We need the front door of a robot's controller cabinet. It drops open toward the user and must keep out oil mist.

Heights are from the floor, depths from the stand's front face. The opening is 500 mm wide, from 452 to 855 mm high. A frame behind it, 25 mm deep in the opening, carries foam 8 mm wide and 8 mm thick round the opening's edge; it should be squeezed to 6 mm. The door turns on two 8 mm sleeves, one at each side, 467 mm high and 10 mm deep. The sill under them is at 452 mm.

Two flush lever latches catch behind the frame's top bar. Each has a 19 mm neck, centred at 812 mm, and a 10 mm peg 50 mm below that. The door bears only its own weight and the foam's push. 300 a year.

A flat sheet would bow between the latches and leave nothing to press on the foam. I make a shallow tray, 496 x 395 mm and 20 mm deep, laser-cut and bent from 1.5 mm steel. The bent edges stiffen it, and their rims meet the foam all round. With the face 1 mm proud of the stand, they squeeze it to 6 mm.

The tray leaves 2 mm at each side. The pivot holes, 8.3 mm, sit in the side flanges 10 mm above the lower edge. They lie so near the bends that they are drilled after bending. As the door drops, its rounded lower front edge swings 13.6 mm below the pivot; the sill is 15 mm below, so it passes.

The latch holes are 252 mm apart, which spreads their pull along the top edge. Each pair of neck and peg holes keeps its latch from turning. A 6 mm peephole at the left is open and still needs a plug against the mist. The corners are bent with a small relief. Left open, each would be a slot 2 mm wide over the tray's 20 mm depth, and mist would get in there past the foam. So all four are welded shut and ground flush at the rim before the door is painted. The lower two are also ground flush with the side flanges, inside and out: the pivots' 16 mm washers lie there, and reach 1 mm past the flanges' ends onto the weld.

The part in build123d (millimetres):

```python
"""Door. A tray about its middle, which lies 654.5 above the floor; y points up, and the outer face is on z = 0. It drops open on two pivots."""

import math
from typing import NamedTuple
from build123d import *

LEAD_IN = 0.5
PITCH = {3: 0.5, 4: 0.7, 5: 0.8, 6: 1, 8: 1.25, 10: 1.5, 12: 1.75, 16: 2}
POINT = 0.3  # a drill's point, in diameters
RING_GROOVE = 2.65
RING_LEAD, RING_LEAD_ANGLE = 1, 30  # the cone that leads an O-ring into its bore
RING_LEAD_DEEP = RING_LEAD / math.tan(math.radians(RING_LEAD_ANGLE))
X = Vector(1, 0, 0)
Y = Vector(0, 1, 0)


class Holes(NamedTuple):
    """Like holes: their mouths, the way in, size and depth. kind: drill, tap, ream, sink (flat bottom), seat (bored H7, with a lead-in), seal (a seat for a pilot with an O-ring)
    or groove (in a face, for an O-ring)."""

    at: list
    way: Vector
    d: float
    depth: float
    kind: str = "drill"
    through: bool = False
    fine: float = 0
    spare: float = 1.5  # the drill goes so far beyond the reamer

    @property
    def pitch(self):
        return self.fine or PITCH[self.d]

    @property
    def drill(self):
        """Size of the drill that goes first."""
        return round(self.d - self.pitch + 0.001, 1) if self.kind == "tap" else round(self.d - 0.2, 1) if self.kind == "ream" else self.d

    @property
    def drilled(self):
        """Depth of that drill's full diameter."""
        return self.depth + (0 if self.through else 3 * self.pitch if self.kind == "tap" else self.spare if self.kind == "ream" else 0)


def grid(width, height):
    """The four corners of a rectangle."""
    return [(a * width / 2, b * height / 2) for a in (-1, 1) for b in (-1, 1)]


def facing(at, way):
    """A place whose z axis points along way, and whose x axis stays along x where it can."""
    way = Vector(way).normalized()
    return Plane(at, x_dir=Y if abs(way.X) > 0.9 else (X - way * way.X), z_dir=way).location


def turned(*outlines):
    """A body of revolution about z from outlines of (radius, z)."""
    with BuildPart() as body:
        with BuildSketch(Plane.XZ):
            for outline in outlines:
                with BuildLine():
                    Polyline(*outline, close=True)
                make_face()
        revolve(axis=Axis.Z)
    return body.part


def cut_holes(*rows):
    """Cuts the rows of holes into the part that is being built."""
    for h in rows:
        r, small = h.d / 2, h.drill / 2
        wall = {"seat": [(r + LEAD_IN, 0), (r, LEAD_IN)], "seal": [(r + RING_LEAD, 0), (r, RING_LEAD_DEEP)]}.get(h.kind, [(r, 0)])
        if h.through or h.kind in ("sink", "seat", "seal"):
            floor = [(r, h.depth), (0, h.depth)]
        else:
            floor = [(r, h.depth), (small, h.depth), (small, h.drilled), (0, h.drilled + POINT * h.drill)]
        outline = [(r + u, h.depth / 2 + v) for u, v in (grid(RING_GROOVE, h.depth)[k] for k in (0, 2, 3, 1))] if h.kind == "groove" else [(0, 0), *wall, *floor]
        tool = turned(list(dict.fromkeys(outline)))
        with Locations(*[facing(p, h.way) for p in h.at]):
            add(tool, mode=Mode.SUBTRACT)


SLEEVE_D = 8


def tray_block(inset):
    """All that lies within the tray's outer faces, or so far under them; the front edges are rounded as the sheet is bent, at an inside radius of one thickness."""
    with BuildPart() as block:
        with Locations((0, 0, -inset)):
            Box(DOOR[0] - 2 * inset, DOOR[1] - 2 * inset, DOOR_DEEP - inset, align=(Align.CENTER, Align.CENTER, Align.MAX))
        fillet(block.faces().sort_by(Axis.Z)[-1].edges(), 2 * SKIN - inset)
    return block.part


STAND = 600
TUBE = 50
SPAN = STAND - 2 * TUBE
SKIN = 1.5
DOOR_GAP, DOOR_DEEP, DOOR_FACE = 2, 20, -STAND / 2 - 1
DOOR_Z = (457, 852)
DOOR_PIVOT = (-290, 467)  # depth from the stand's middle, negative toward the front; height from the floor
LATCH_X, LATCH_Z, LATCH_NECK, LATCH_PEG = 126, 812, 19, (50, 10)
DOOR_PEEP = (-224, 736)
DOOR = (SPAN - 2 * DOOR_GAP, DOOR_Z[1] - DOOR_Z[0])
DOOR_MID = sum(DOOR_Z) / 2
DOOR_HOLES = [*[((x, LATCH_Z - DOOR_MID), LATCH_NECK + 0.4) for x in (-LATCH_X, LATCH_X)], *[((x, LATCH_Z - LATCH_PEG[0] - DOOR_MID), LATCH_PEG[1] + 0.4) for x in (-LATCH_X, LATCH_X)],
              ((DOOR_PEEP[0], DOOR_PEEP[1] - DOOR_MID), 6)]
DOOR_PIVOTS = [Holes([Vector(side * DOOR[0] / 2, DOOR_PIVOT[1] - DOOR_MID, DOOR_FACE - DOOR_PIVOT[0])], -X * side, SLEEVE_D + 0.3, SKIN, through=True) for side in (-1, 1)]

with BuildPart() as door:
    add(tray_block(0))
    add(tray_block(SKIN), mode=Mode.SUBTRACT)  # the corners are welded shut; all four are drawn flush, though only the lower two are ground so inside and out
    for at, d in DOOR_HOLES:
        with Locations(at):
            Hole(d / 2, SKIN)
    cut_holes(*DOOR_PIVOTS)

result = door.part
```
